The pin of a radiator valve needs an outer seal that a fitter can renew from outside with water in the system. This part carries it. Datum: the end face of the housing it sits on; up is outwards.

- Housing: a 12.5 mm bore, opening to 13.4 mm at the face, 2.8 mm deep; then M12 x 1 down to 8.5 mm. A 10 x 1.5 O-ring seals in the 12.5 mm bore.
- Pin: 3.95 mm, sliding 2.7 mm, sealed by a 3.8 x 1.25 O-ring.
- Keeper for the pin's ring: a sleeve 5.5 mm long and 6.02 mm across, pressed in from below.
- Clip on the pin: comes up to 7.3 mm below the datum.
- Cap: when forced, comes down to 2.6 mm above the datum.

If the inner seal leaks, it sees 10 bar at 110 °C, which is 123 N on the 12.5 mm bore. Tightening torque is 4 N m. Quantity: 300,000 a year.

The fitter needs flats and a thread, so I turn it from 14 mm hexagon bar in brass C360. The flats just cover the 13.4 mm mouth of the housing. The head is 2.5 mm high, which stays under the forced cap, and the shank is 7 mm long, which stays above the clip.

The outer ring lies in a 10.1 mm groove directly under the head and is squeezed 20% in the 12.5 mm bore.

The pin's ring goes into a 6 mm counterbore from below, squeezed 18%. An internal groove in a 4 mm bore would be hard to cut and to fill. The counterbore is 7.2 mm deep: 5.5 mm for the keeper and 1.7 mm for the ring. Above it a web 2.3 mm thick, bored 4.1 mm, backs the ring against pressure and steadies the pin.

The model, in OpenSCAD:

```openscad
// Gland.

$fn = 96;
eps = 0.01;

GLAND_D = 12;
POCKET_D = 6;
POCKET_L = 1.7;
GLAND_AF = 14;
GLAND_H = 2.5;
GLAND_L = 7;
GLAND_BORE = 4.1;
GLAND_BUSH_L = 5.5;
GLAND_GROOVE_D = 10.1;
GLAND_GROOVE = [-2.8, -0.8];
GLAND_SEAL_D = 12.5;

// Solid of revolution about Z through [diameter, level] points.
module turned(points) {
    rotate_extrude()
        polygon([for (p = points) [p[0] / 2, p[1]]]);
}

// turned body with the outer ring groove
module body() {
    turned([
        [0, -GLAND_L],
        [GLAND_D - 1.4, -GLAND_L],
        [GLAND_D, 0.7 - GLAND_L],
        [GLAND_D, GLAND_GROOVE[0]],
        [GLAND_GROOVE_D, GLAND_GROOVE[0]],
        [GLAND_GROOVE_D, GLAND_GROOVE[1]],
        [GLAND_SEAL_D - 0.1, GLAND_GROOVE[1]],
        [GLAND_SEAL_D - 0.1, eps],
        [0, eps]
    ]);
}

// The 30 degree chamfer on the corners of the hexagon
module hexagon_top() {
    turned([
        [GLAND_AF - 0.4 - 2 * eps / tan(30), GLAND_H + eps],
        [1.2 * GLAND_AF - 0.4, GLAND_H - 0.1 * GLAND_AF * tan(30)],
        [1.2 * GLAND_AF - 0.4, GLAND_H + eps]
    ]);
}

// counterbore for the stem ring and its bush
module pocket() {
    turned([
        [0, -GLAND_L - eps],
        [POCKET_D + 0.6, -GLAND_L - eps],
        [POCKET_D + 0.6, -GLAND_L],
        [POCKET_D, 0.8 - GLAND_L],
        [POCKET_D, GLAND_BUSH_L + POCKET_L - GLAND_L],
        [0, GLAND_BUSH_L + POCKET_L - GLAND_L]
    ]);
}

module gland() {
    difference() {
        union() {
            difference() {
                cylinder(d = GLAND_AF / cos(30), h = GLAND_H, $fn = 6);
                hexagon_top();
            }
            body();
        }
        pocket();

        // stem bore
        translate([0, 0, -GLAND_L - eps])
            cylinder(d = GLAND_BORE, h = GLAND_L + GLAND_H + 2 * eps);
    }
}

gland();
```
